An infrared sensor looks down through the belly of a small table-top robot to find the table's edge, and its opening has to be closed against dust and fingers. Heights count upward from the belly's outer face. The opening is 11 × 6 mm with 1.3 mm corners, through a floor 2.5 mm thick. A circuit board lies above it with its underside at 6.6 mm and is screwed down after this part is in. The sensor hangs centrally from that board and needs 10 × 5 mm of room, 2.5 mm deep. The belly runs 2 mm above the table. The yearly need is 50,000.

Polycarbonate can be tinted dark and still pass infrared, and it moulds with polished faces, so the pane needs no second operation.

The pane is 1.2 mm thick. Its plug, 10.8 × 5.8 mm, fills the opening with 0.1 mm all round, and its face lies 0.1 mm inside the belly, away from scratches.

Above the floor the part widens to 13.2 × 8.2 mm, so it cannot fall through. This collar is 4.1 mm high, exactly the space between floor and board: the board traps it, and it needs no screw or glue.

The collar is hollow, 10.6 × 5.6 mm and 2.9 mm deep, to take the sensor. Its corners are rounded by only 0.5 mm, which clears the corners of the sensor's 10 × 5 mm room by about 0.2 mm. Corners that followed the opening's, at 1.1 mm, would cut into them by 0.03 mm at the board and 0.06 mm at 2.5 mm depth. A smaller pocket, 8.4 × 3.4 mm, goes on down to the pane, so the light passes through only 1.2 mm of plastic.

The part in CadQuery (millimetres):

```python
"""Cliff window. Heights count from the table, 2 mm below the belly's outer face; the window's middle lies at x = 0, y = -50."""

import cadquery as cq

DRAFT = 0.6
BELLY = 2
FLOOR = BELLY + 2.5
CLIFF_Y, CLIFF_WINDOW, CLIFF_CORNER = -50, (11, 6), 1.3
COLOUR_Z = 8.6


def pad(size, corner, grow=0):
    w, h = size[0] + 2 * grow, size[1] + 2 * grow
    return cq.Sketch().rect(w, h).vertices().fillet(corner + grow)


def prism(outline, z0, z1):
    """Extrudes an outline straight from z0 to z1."""
    return cq.Workplane("XY", origin=(0, CLIFF_Y, z0)).placeSketch(outline).extrude(z1 - z0)


def drafted(outline, root, tip):
    """Extrudes an outline from the height root to the height tip, narrowing by the draft."""
    return cq.Workplane("XY", origin=(0, CLIFF_Y, root)).placeSketch(outline).extrude(tip - root, taper=DRAFT)


window = (
    prism(pad(CLIFF_WINDOW, CLIFF_CORNER, -0.1), BELLY + 0.1, FLOOR)
    .union(drafted(pad(CLIFF_WINDOW, CLIFF_CORNER, 1.1), FLOOR, COLOUR_Z))
    .cut(drafted(pad((CLIFF_WINDOW[0] - 0.4, CLIFF_WINDOW[1] - 0.4), 0.5), COLOUR_Z, FLOOR + 1.2))  # its tight corners clear the sensor's
    .cut(prism(pad((CLIFF_WINDOW[0] - 2.6, CLIFF_WINDOW[1] - 2.6), 0.5), BELLY + 1.3, FLOOR + 1.2))
)

result = window
```
